Both flat cheeks of a robot's forearm carry machinery that must be kept dry and safe from knocks, and one cover should fit either side, 600 a year. The cheek's face is a long oval with ends of 65 mm radius about the wrist axis and 60 mm radius 358 mm behind it, bulging to 77 mm half width between, and its M4 threads lie at 5, 126, 247 and 366 mm behind the axis, at 60, 70, 68 and 54 mm to each side, plus one on the centre line at each end, 60 mm ahead of the axis and 412 mm behind it. Over the face, pulleys of 22 mm radius stand 21.7 mm high at the axis and 240 mm behind it, and on the other cheek a rim of 44 mm radius round the axis stands 21.5 mm high; a belt's tension must be checked at a point 168 mm back and 30 mm aside without taking the cover off.

The cover is a shallow shell with a stiff rim. A356 is sand cast for it, because its thick rim, sloping walls and thin roof come in one pour, and only the rim needs milling.

It stands 27 mm high with a 4 mm roof, so 23 mm is free inside, 1.3 mm over the pulleys. The inner walls slope at 22°. At the height of the 44 mm rim they still leave nearly 2 mm round it. Outside, the wall leans in at 38° above a 7 mm edge, so a passing object slides off. The top edge is rounded.

Ten M4 screws sit in 9 mm counterbores, cut through the slope down to the 7 mm edge. They go in with sealing thread locker and draw the milled rim onto liquid gasket, which keeps water out of the cheek. The outline and the screw holes are symmetrical about the long axis, which lets one casting serve both sides. A 6.6 mm hole in the roof, closed by a plug, admits the belt probe.

CAD program (CadQuery, mm):

```python
"""Oval cover."""

import math
import cadquery as cq

OVAL_FRONT_R, OVAL_REAR_R, OVAL_LENGTH, OVAL_FLANK_R = 65, 60, 358, 1150
OVAL_HIGH = 27
OVAL_WALL = 4
SIGHT_AT = (168, -30)
SIGHT_D = 6.6
BOLT_CLEARANCE, BOLT_SEAT_D, BOLT_GRIP = 4.5, 9, 7
BOLT_SPOTS = [(x, side * y) for x, y in ((5, 60), (126, 70), (247, 68), (366, 54)) for side in (-1, 1)] + [(-60, 0), (412, 0)]


def up(z):
    return cq.Workplane("XY", origin=(0, 0, z))


def oval_outline(z, inset=0):
    """Two round ends on the x axis, joined by bulging arcs."""
    r0, r1, length, flank = OVAL_FRONT_R, OVAL_REAR_R, OVAL_LENGTH, OVAL_FLANK_R
    d0, d1 = flank - r0, flank - r1
    cx = (d0 ** 2 - d1 ** 2 + length ** 2) / (2 * length)
    cy = -math.sqrt(d0 ** 2 - cx ** 2)
    ax, ay = -cx * (r0 - inset) / d0, -cy * (r0 - inset) / d0
    bx, by = length + (length - cx) * (r1 - inset) / d1, -cy * (r1 - inset) / d1
    my = cy + flank - inset
    return (
        up(z)
        .moveTo(bx, -by)
        .threePointArc((length + r1 - inset, 0), (bx, by))
        .threePointArc((cx, my), (ax, ay))
        .threePointArc((inset - r0, 0), (ax, -ay))
        .threePointArc((cx, -my), (bx, -by))
        .close()
    )


oval_skin = (
    oval_outline(0)
    .extrude(7, taper=3)
    .union(oval_outline(7, 7 * math.tan(math.radians(3))).extrude(OVAL_HIGH - 7, taper=38))
    .faces(">Z")
    .edges()
    .fillet(12)
)

oval_room = oval_outline(0, 10.5).extrude(OVAL_HIGH - OVAL_WALL, taper=22)

bolt_seats = up(BOLT_GRIP).pushPoints(BOLT_SPOTS).circle(BOLT_SEAT_D / 2).extrude(OVAL_HIGH - BOLT_GRIP)
bolt_holes = up(0).pushPoints(BOLT_SPOTS).circle(BOLT_CLEARANCE / 2).extrude(BOLT_GRIP)

# plugged; a probe finds the belt's tension through it
sight_hole = up(OVAL_HIGH - OVAL_WALL).center(*SIGHT_AT).circle(SIGHT_D / 2).extrude(OVAL_WALL)

result = oval_skin.cut(oval_room).cut(bolt_seats).cut(bolt_holes).cut(sight_hole)
```
